A small indoor robot has four gearboxes standing on its acrylic deck. One of these pieces on each side of a gearbox ties it down, and the same piece must serve both sides.

Measured from the midpoint between the gearbox's two mounting holes:

- The holes lie 8.75 mm above and below, for M3 screws with 5.6 mm heads.
- The deck's top is 11.25 mm below and touches the gearbox. The deck is 3 mm thick, give or take 0.6 mm, and must be held up without play.
- The way through the deck is a slot 13 x 3.75 mm on one side of the gearbox, and an edge notch 10.3 mm wide on the other.
- There is room for 9 mm under the deck, and up to 18 mm above the midpoint.
- Worst load: 50 N between deck and gearbox, all of it on one side of the piece's centreline.
- Needed: 16,000 a year.

The deck has to hang from the gearbox, so the piece is a T: a stem screwed to the gearbox and a head that catches the deck from below. It is flat, so it is laser cut from 3 mm acrylic, which passes the 3.75 mm slot even when the sheet is 0.6 mm oversize.

The stem is 10 mm wide for the notch. The head is 17 mm wide and leaves 2 mm of bearing at each end of the 13 mm slot. It is 5 mm high, 4.25 mm under the relief. In the thinnest sheet, 2.4 mm, 50 N at its tip gives 50 x 2.75 / (2.4 x 4.25² / 6) = 19 MPa. The relief is a notch on the stretched side and about doubles that at its root, to some 38 MPa. Acrylic bears about 70 MPa for a short time, so the head holds.

The screw holes are 4.4 mm high and 3.2 mm wide. That lets the head be pushed up against a thick or thin deck before the screws clamp it. Where stem meets head, a relief of 0.75 mm radius is cut into the head, since acrylic cracks from a sharp corner.

The model, in build123d:

```python
"""Bracket. A T whose head lies under the deck; y = 0 is the midpoint between the mounting holes, level with the wheels' axle."""

from build123d import *

M3_HOLE = 3.2
TYRE_D = 67
AXLE_Z = TYRE_D / 2
BOX_H = 22.5
MOUNT_Y = 8.75
SHEET = 3
SHEET_SCATTER = 0.6  # cast sheet with its paper may be this much thicker or thinner
DECK_TOP = AXLE_Z - BOX_H / 2
DECK_Z = DECK_TOP - SHEET
BRACKET_W = 10
BRACKET_OVER = 2.5
BRACKET_HEAD, BRACKET_HEAD_H, BRACKET_ROOT_R = 17, 5, 0.75
BRACKET_HOLE = (M3_HOLE + 2 * SHEET_SCATTER, M3_HOLE)  # oblong: the head is pushed up against a thick or a thin deck, then clamped

shoulder = DECK_Z - AXLE_Z
with BuildPart() as bracket:
    with BuildSketch() as outline:
        with Locations((0, shoulder)):
            Rectangle(BRACKET_W, SHEET + BOX_H + BRACKET_OVER, align=(Align.CENTER, Align.MIN))
            Rectangle(BRACKET_HEAD, BRACKET_HEAD_H, align=(Align.CENTER, Align.MAX))
        fillet(outline.vertices().group_by(Axis.Y)[0], 1.5)
        fillet(outline.vertices().group_by(Axis.Y)[-1], 0.5)
        with Locations((0, MOUNT_Y), (0, -MOUNT_Y)):
            SlotOverall(*BRACKET_HOLE, rotation=90, mode=Mode.SUBTRACT)
        with Locations(*[(side * (BRACKET_W / 2 + BRACKET_ROOT_R), shoulder) for side in (1, -1)]):
            Circle(BRACKET_ROOT_R, mode=Mode.SUBTRACT)  # acrylic cracks from a sharp corner
    extrude(amount=SHEET)

result = bracket.part
```
